A right-angle reducer rides on a wheel axle and would spin with it. Design the part that holds it back against a fixed pin. Measure from the axle's centre.

1. The reducer's side face is 76 × 90 mm, the 76 lying along the line to the pin. It has a 50 mm pilot, 4 mm high, and four M6 threads at 28 mm along that line and 36 across it, either way.
2. The pin is parallel to the axle, 140 mm away, and carries a rubber bush that snaps into a 30 mm hole in 6 mm plate.
3. Output torque peaks at 100 N m in both directions.
4. The axle sets the reducer's place; this part must not force it elsewhere.
5. A bracket faces the reducer 15 mm away. Bolt heads stand 6.4 mm out of it, 49.5 mm from the axle on the line to the pin.
6. Quantity: 120 a year.

At 140 mm the pin takes 100 / 0.14 = 714 N. A flat plate can carry that, and the bush already asks for 6 mm. That also leaves 2.6 mm to the bolt heads on the bracket.

I laser cut it from 6061-T6. The most stressed section crosses the pilot's bore. Even if the reducer's housing gave no help, 100 N m there means 100,000 / 6,690 = 15 MPa, so steel would only add weight.

The plate covers the reducer's full face, then tapers toward the pin as the bending moment falls. It ends 9 mm beyond the bush's hole. The pilot's bore is 50.3 mm and the screw holes are 6.6, loose enough for laser cutting without later machining. Position is not critical, because the axle locates the reducer and the rubber takes up small errors.

The part in build123d (millimetres):

```python
"""Torque arm. The reducer rides on the axle, and only this arm keeps it from turning; it points toward +y."""

from build123d import *

X = Vector(1, 0, 0)
CUT = Mode.SUBTRACT
CLEAR = {3: 3.4, 4: 4.5, 5: 5.5, 6: 6.6, 8: 9, 10: 11}
PLATE_T = 6
REDUCER_W = 76
REDUCER_H = 90
REDUCER_PILOT = 50
REDUCER_SCREWS = [(y, z) for y in (-28, 28) for z in (-36, 36)]
ARM_L = 140
ARM_EYE = 24
BUSH_D = 30


def at(point, way):
    """The place at point whose z axis runs along way."""
    return Plane(origin=point, z_dir=way).location


def boss(points, way, d, length, mode=Mode.ADD):
    with Locations(*[at(p, way) for p in points]):
        Cylinder(d / 2, length, align=(Align.CENTER, Align.CENTER, Align.MIN), mode=mode)


def bore(points, way, d, depth):
    boss(points, way, d, depth, CUT)


def outline(plane, corners):
    """A sketch through corners (u, v) or (u, v, radius)."""
    with BuildSketch(plane) as sketch:
        with BuildLine():
            Polyline(*[c[:2] for c in corners], close=True)
        make_face()
        for u, v, radius in (c for c in corners if len(c) == 3):
            fillet(sketch.vertices().sort_by_distance((u, v, 0))[0], radius)
    return sketch.sketch


def prism(plane, corners, depth, mode=Mode.ADD):
    extrude(outline(plane, corners), amount=depth, dir=plane.z_dir, mode=mode)


w, h, tip, x = REDUCER_W / 2, REDUCER_H / 2, ARM_L + ARM_EYE, -PLATE_T / 2
half = [(tip, ARM_EYE - 2, 20), (w, h, 8), (-w, h, 8)]
with BuildPart() as arm:
    prism(Plane.YZ.offset(x), half + [(y, -z, r) for y, z, r in half[::-1]], PLATE_T)
    bore([(x, 0, 0)], X, REDUCER_PILOT + 0.3, PLATE_T)
    bore([(x, y, z) for y, z in REDUCER_SCREWS], X, CLEAR[6], PLATE_T)
    bore([(x, ARM_L, 0)], X, BUSH_D, PLATE_T)

result = arm.part
```
